Three of these stand between the fixed plate and the magnet body of a spring-applied holding brake, where they set its release gap and guide the moving armature. Their centres lie on a 76 mm circle, between a friction disc of 64 mm diameter and the brake's 88 mm rim, and an M4 screw through each clamps it with about 3 kN. Between plate and body lie the 6 mm disc and the 5.8 mm armature, which must be left 0.2 mm to move; the armature slides along the spacers in reamed holes and pushes sideways on each with 41 N when the brake holds. The air is dry and dusty, and a year takes 30,000.

The length does the work: 6 + 5.8 + 0.2 = 12.0 mm. An error here goes straight into a gap of only 0.2 mm, so the ends are ground in sets to within 0.015 mm. The rest is quick bar work in free-cutting steel, drilled, turned and parted off, then zinc plated. The ends are ground after plating, since 5 to 8 µm of zinc on each would add 0.010 to 0.016 mm to the length; they stay bare, which the dry air allows.

An outside of 8 mm leaves 2 mm to the friction disc and 2 mm of metal to the rim of the armature. It is held to h8, since the armature slides on it. The 4.5 mm hole clears the M4 screw.

The outer edges have 0.3 mm chamfers, which help the armature on and keep burrs off the seating faces. The end face that remains is 27 mm², so 3 kN presses it with 111 MPa, which this steel bears. The 41 N from the side is small against the clamping.

The part in CadQuery (millimetres):

```python
"""Brake spacer."""

import cadquery as cq

DISC_T = 6
ARMATURE_T = 5.8
BRAKE_GAP = 0.2
SPACER_D = 8
SPACER_L = DISC_T + ARMATURE_T + BRAKE_GAP
SPACER_EDGE = 0.3
CLEAR = {2: 2.2, 3: 3.4, 4: 4.5, 5: 5.5}

result = (
    cq.Workplane("XY")
    .circle(SPACER_D / 2)
    .extrude(SPACER_L)
    .edges("%CIRCLE")
    .chamfer(SPACER_EDGE)
    .faces(">Z")
    .workplane()
    .hole(CLEAR[4])
)
```
